Design the floor of a bookcase case, 720 mm wide and 350 deep, which carries 270 N of records spread over its left half and up to 390 N from an upright divider at its middle. With x from mid-width and y from mid-depth, rearward positive, it meets: corner strips at x = ±344, each with four 6 mm dowels standing out 18 mm at y = ±48 and ±144, 6 mm above the case's underside; the divider's four 6 mm dowels, standing out 9 mm at x = 0, y = ±32 and ±128; a 4 mm back, front face at y = 155, let in by 5.5 mm; a front lipping from y = -167, with a tongue 3.8 mm thick and 5 long; two battens, 70 mm wide and 300 from front to rear, glued beneath at x = ±283; and leg-plate screws, 4 mm thick, entering 7.5 mm from below through the battens at x = ±260 and ±306, y = ±79 and ±125. We need 1,000 a year, for heated rooms.

The panel has to stay flat and keep its depth through the seasons while strips are glued across both ends, so it is beech-veneered plywood, CNC routed, with its ends bored in a jig.

It measures 688 × 342 mm. At 12 mm thick, the end dowels lie in the middle with 3 mm of wood on each side. Half the panel under 270 N sags about 5 × 270 × 342³ / (384 × 8,000 × 49,248) = 0.4 mm.

The end holes are 20 mm deep for 18 mm of dowel, which leaves room for glue. The divider's holes are 9 mm deep and leave 3 mm below. The back's groove is 4.3 mm wide and 6 deep; glued in, the back helps carry the divider. A groove 4 mm wide and 5.5 deep in the front edge takes the lipping's tongue.

Sixteen 2.8 mm pilot holes in the underside are 9 mm deep, so the leg screws neither bottom nor break through.

The part in OpenSCAD (millimetres):

```openscad
// Bottom.

$fn = 96;

WIDTH = 720;
DEPTH = 350;
T = 12;
STRIP = 16;
LIP = 8; // depth of the lippings
EDGE_GROOVE = 4;
EDGE_DEPTH = 5.5;
BACK_INSET = 20; // from the rear of the case to the back's inner face
BACK_T = 4;
BACK_GROOVE = 6;
FIT = 0.3; // of glued grooves
PANEL_L = WIDTH - 2 * STRIP;
BOARD_Y = LIP - DEPTH / 2;
BACK_Y = DEPTH / 2 - BACK_INSET;
REAR_Y = DEPTH / 2;
BACK_GROOVE_Y = BACK_Y + (BACK_T + FIT) / 2;
DOWEL_D = 6;
DOWEL_L = 30;
GLUE_ROOM = 2;
STRIP_BORE = 12;
FACE_BORE = 9;
LEVEL_DOWELS = [-144, -48, 48, 144];
UPRIGHT_DOWELS = [-128, -32, 32, 128];
PILOT_4 = 2.8;
LEG_X = 283; // where the legs' axes meet the battens
LEG_Y = 102;
PLATE_PITCH = 46;
PLATE_HOLES = [for (u = [-1, 1], v = [-1, 1]) [u * PLATE_PITCH / 2, v * PLATE_PITCH / 2]];
DIVIDER_HOLES = [for (y = UPRIGHT_DOWELS) [0, y]];
BATTEN_PILOTS = [for (s = [-1, 1], p = PLATE_HOLES) [s * LEG_Y + p[0], p[1]]];
PLATE_PILOTS = [for (s = [-1, 1], p = BATTEN_PILOTS) [s * LEG_X + p[1], p[0]]];
EPS = 0.01;

// A panel with the groove for its lipping in the front edge.
module grooved_board(length, y0, y1) {
    difference() {
        translate([-length / 2, y0, 0])
            cube([length, y1 - y0, T]);
        translate([0, y0, T / 2])
            cube([length + 2 * EPS, 2 * EDGE_DEPTH, EDGE_GROOVE], center = true);
    }
}

// Blind holes in the upper face at z, or in the underside if z is 0.
module bore(points, d, depth, z = T) {
    for (p = points)
        translate([p[0], p[1], z > 0 ? z - depth : -EPS])
            cylinder(h = depth + EPS, d = d);
}

// Holes in both ends of a panel, for dowels of which so much is taken by the other piece.
module end_holes(length, ys, taken) {
    for (s = [-1, 1], y = ys)
        translate([s * (length / 2 + EPS), y, T / 2])
            rotate([0, -s * 90, 0])
                cylinder(h = DOWEL_L - taken + GLUE_ROOM + EPS, d = DOWEL_D);
}

module case_panel(dowels) {
    difference() {
        grooved_board(PANEL_L, BOARD_Y, REAR_Y);
        translate([-PANEL_L / 2 - EPS, BACK_GROOVE_Y - (BACK_T + FIT) / 2, T - BACK_GROOVE])
            cube([PANEL_L + 2 * EPS, BACK_T + FIT, BACK_GROOVE + EPS]);
        end_holes(PANEL_L, dowels, STRIP_BORE);
    }
}

module top() {
    difference() {
        case_panel(LEVEL_DOWELS);
        bore(DIVIDER_HOLES, DOWEL_D, FACE_BORE);
    }
}

difference() {
    top();
    bore(PLATE_PILOTS, PILOT_4, FACE_BORE, z = 0);
}
```
